Seven loose steel snap domes must stay over their contacts in a membrane keypad. This layer holds them from above, under the cover film. Datum in mm: x from the centre line, y up the face.
- It lies in a recess with corners (±97.5, −5.5, R7) and (±87, −76.5, R16), front bowed to −88.
- Domes, Ø10, at (−33, −47), (−15, −39.75/−54.25), (35.5, −47), (53.5, −39.75/−54.25) and (74.5, −47). Key areas are 12.5 square, the last 15. The spacer below leaves a pocket 11.5 square round each dome, 14 round the last.
- Each dome snaps down 0.4 at 3.4 N; the finished key must stay below 5 N.
- Light passes at two displays, 30 x 14, at (−56/12.5, −39.5); at Ø3 lamps at (−70/−57.5, −22.5/−28.5), (−23, −47) and (68.5, −59.5); and at a triangular warning lamp at (−55, −13.5). It is blocked elsewhere. The key circuit, under the spacer, is opaque too and open only at these places.
- Thickness at most 0.15.
- 1,500 a year.

If the domes were stuck to a plain sheet, each would have to stretch the film round it. Here each dome sticks to its own flap, freed by a 0.8 mm slit and held by one hinge 2 mm wide. The flap follows the dome and adds little to its 3.4 N.

The flaps are 10.9 mm square, just larger than the 10 mm domes; the standby flap is 13.4 mm. Each sinks into its pocket with 0.3 mm to spare on each side. The film is opaque polyester, 0.125 mm thick, with its outline 0.3 mm inside the recess. The slits are open to light, but the key circuit is solid beneath them.

Display windows are 31.5 x 14.5 mm, so they frame the 30 x 14 mm displays. Lamp holes are 3.2 mm, and the warning lamp has a triangle with rounded corners.

The part is laser cut. The slits are narrow, and the web between one lamp hole and the nearest slits is only about 0.4 mm, too fine for a steel-rule die.

The model, in CadQuery:

```python
"""Dome retainer. Each dome sticks to a flap that a slit frees."""

import cadquery as cq

KEYPAD_PLAN = ([(97.5, -5.5, 7), (87, -76.5, 16)], -88)
FILM_T = 0.125
KEYPAD_GAP = 0.3
CHANNELS, KEY_ROW, ARROW_STEP = (-56, 12.5), -47, 7.25  # temperature and time
WINDOWS, WINDOW_W, WINDOW_H = [(x, -39.5) for x in CHANNELS], 31.5, 14.5
KEYS = {f"{channel} {key}": (x + dx, KEY_ROW + dy, 12.5) for channel, x in zip(("temperature", "time"), CHANNELS)
        for key, dx, dy in (("on", 23, 0), ("up", 41, ARROW_STEP), ("down", 41, -ARROW_STEP))} | {"standby": (74.5, KEY_ROW, 15)}
LAMPS, LAMP_D = [*((x, y) for y in (-22.5, -28.5) for x in (-70, -57.5)), (-23, KEY_ROW), (68.5, -59.5)], 3.2
HOT_LAMP, HOT_R = (-55, -13.5), 6
SLIT = 0.8
HINGE_W = 2


def outline(plan, inset, thickness):
    """A symmetric plate with tapering sides, a bowed front and round corners."""
    ((back_x, back_y, back_r), (front_x, front_y, front_r)), front = plan
    return (
        cq.Workplane("XY")
        .moveTo(-front_x, front_y)
        .lineTo(-back_x, back_y)
        .lineTo(back_x, back_y)
        .lineTo(front_x, front_y)
        .threePointArc((0, front), (-front_x, front_y))
        .close()
        .offset2D(-inset, "intersection")
        .extrude(thickness)
        .edges("|Z").edges(">Y").fillet(back_r - inset)
        .edges("|Z").edges("<Y").fillet(front_r - inset)
    )


def pierced(window_w, window_h, radius):
    """An opaque layer of the keypad, open at the displays and lamps."""
    windows = (
        cq.Workplane("XY")
        .pushPoints(WINDOWS)
        .rect(window_w, window_h)
        .extrude(FILM_T)
        .edges("|Z")
        .fillet(radius)
    )
    lamps = cq.Workplane("XY").pushPoints(LAMPS).circle(LAMP_D / 2).extrude(FILM_T)
    # The triangle points to the back
    hot_lamp = (
        cq.Workplane(cq.Plane(origin=(*HOT_LAMP, 0), xDir=(0, 1, 0), normal=(0, 0, 1)))
        .polygon(3, 2 * HOT_R)
        .extrude(FILM_T)
        .edges("|Z")
        .fillet(0.9)
    )
    return outline(KEYPAD_PLAN, KEYPAD_GAP, FILM_T).cut(windows).cut(lamps).cut(hot_lamp)


part = pierced(WINDOW_W, WINDOW_H, 2)
for x, y, size in KEYS.values():
    hinge = cq.Workplane("XY").center(x, y + size / 4).rect(HINGE_W, size / 2).extrude(FILM_T)
    slit = (
        cq.Workplane("XY")
        .center(x, y)
        .rect(size, size)
        .rect(size - 2 * SLIT, size - 2 * SLIT)
        .extrude(FILM_T)
        .cut(hinge)
    )
    part = part.cut(slit)

result = part
```
